A platform leg has its motor beside its cylinder, joined by a belt in a box. We need the lid of that box, which also carries both shafts. The datum is the screw axis at the lid's underside; x points to the motor.

- Box below: 215 × 112 mm, from x = −56 to 159, cavity 84 mm wide. Six M6 screws come up at x = −46, 52 and 149, y = ±49; two 6 mm dowels stand at x = 104, y = ±49.
- Bearing block above, at x = 0: 88 mm square, spigot 59.96 × 3 mm, four M8 screws from below on a 68 mm square. A 28 mm nut passes through.
- Reducer plate above, at x = 104: four M5 screws on 60 × 89 mm. A 59.7 mm pulley must pass and shift ±2.5 mm.

The belt's edge runs 4.5 mm below the lid. It pulls the shafts together with 740 N; the leg pushes with 4.8 kN. Indoors, 240 a year.

The two shafts must stay parallel, or the belt runs off. The block and the reducer plate both stand on the lid's top face, so that face is milled flat in one set-up. The openings and holes that place both shafts are made from the top in the same set-up. The lid is a 6061-T6 plate of the box's outline, 12 mm thick and anodised.

The leg's push hardly bends the lid, because the 88 mm block reaches over the box walls, which stand 84 mm apart. A 60 mm recess, 3.5 mm deep, centres the block around a 36 mm opening for the nut.

The pulley's window is 62 mm wide and 5 mm longer, for the tensioning travel. The M8 heads are 8 mm high. Sunk by 6 mm they stand 2 mm into the box, 2.5 mm clear of the belt.

One dowel hole is round and locates the lid. The other is a slot, 6.1 × 6.6 mm, pointing at the first, so it only stops rotation and small errors in dowel spacing don't jam the lid. The M6 and M5 holes are tapped through, which saves nuts.

CAD program (CadQuery, mm):

```python
"""Housing cover."""

import cadquery as cq

LEAD_IN = 0.5  # chamfer of the recess, the dowel holes and the M6 holes
CLEAR = {4: 4.5, 5: 5.5, 6: 6.6, 8: 9}
COUNTERBORE = {6: (11, 6.5), 8: (14, 8.5)}
RECESS_H = 3.5
MOTOR_X = 104
HOUSING_BACK = -56
HOUSING_FRONT = 159
HOUSING_W = 112
HOUSING_R = 2
HOUSING_M = 6
HOUSING_SCREW_XS = (-46, 52, 149)
HOUSING_SCREW_Y = 49
DOWEL_D = 6
DOWEL_SLOT_W, DOWEL_FLOAT = 6.1, 0.5  # the first dowel locates the cover; the second only clocks it, in a slot that points at the first
COVER_T, COVER_EDGE = 12, 1
COVER_BORE, WINDOW_D, TENSION = 36, 62, 5  # the screw's opening, the pulley's window and its travel
PLATE_M = 5
PLATE_SCREWS = (60, 89)
TIE_M, TIE_GRID = 8, 68
TIE_SUNK = 6  # so deep the M8 heads sit in the cover; the 2 mm that stand out stay clear of the belt
BLOCK_FOOT_D = 60


def grid(dx, dy, x=0, y=0):
    return [(x + i * dx / 2, y + j * dy / 2) for i, j in ((1, 1), (-1, 1), (-1, -1), (1, -1))]


TIE_HOLES = grid(TIE_GRID, TIE_GRID)
HOUSING_HOLES = [(x, s * HOUSING_SCREW_Y) for s in (1, -1) for x in HOUSING_SCREW_XS]
DOWEL_HOLES = [(MOTOR_X, s * HOUSING_SCREW_Y) for s in (1, -1)]
PLATE_HOLES = grid(*PLATE_SCREWS, x=MOTOR_X)


def rims(part, *which):
    """The circular edges of these (diameter, height) pairs, for chamfers."""
    return part.edges("%CIRCLE").filter(
        lambda e: any(abs(2 * e.radius() - d) < 0.005 and abs(e.Center().z - z) < 0.005 for d, z in which)
    )


def bore(d, z0, z1, places=((0, 0),)):
    """The tool for a flat-bottomed bore between two heights."""
    return cq.Workplane("XY").workplane(offset=z0).pushPoints(places).circle(d / 2).extrude(z1 - z0)


cover = (
    cq.Workplane("XY", origin=((HOUSING_BACK + HOUSING_FRONT) / 2, 0, 0))
    .box(HOUSING_FRONT - HOUSING_BACK, HOUSING_W, COVER_T, centered=(True, True, False))
    .edges("|Z")
    .fillet(HOUSING_R)
    .faces("|Z")
    .edges()
    .chamfer(COVER_EDGE)
)
cover = cover.cut(bore(COVER_BORE, 0, COVER_T))
cover = cover.cut(bore(BLOCK_FOOT_D, COVER_T - RECESS_H, COVER_T))

window = cq.Workplane("XY").center(MOTOR_X, 0).slot2D(TENSION + WINDOW_D, WINDOW_D).extrude(COVER_T)
dowel_slot = (
    cq.Workplane("XY")
    .center(*DOWEL_HOLES[1])
    .slot2D(DOWEL_FLOAT + DOWEL_SLOT_W, DOWEL_SLOT_W, 90)
    .extrude(COVER_T)
)
cover = cover.cut(window).cut(dowel_slot)
x, y = DOWEL_HOLES[1]
cover = (
    cover.faces("<Z")
    .edges(cq.selectors.BoxSelector((x - DOWEL_D, y - DOWEL_D, -1), (x + DOWEL_D, y + DOWEL_D, 1)))
    .chamfer(LEAD_IN)
)

for d, places in ((CLEAR[TIE_M], TIE_HOLES), (HOUSING_M, HOUSING_HOLES), (DOWEL_D, DOWEL_HOLES[:1]), (PLATE_M, PLATE_HOLES)):
    cover = cover.cut(bore(d, 0, COVER_T, places))
cover = cover.cut(bore(COUNTERBORE[TIE_M][0], 0, TIE_SUNK, TIE_HOLES))
cover = rims(cover, (BLOCK_FOOT_D, COVER_T), (DOWEL_D, 0)).chamfer(LEAD_IN)

result = cover
```
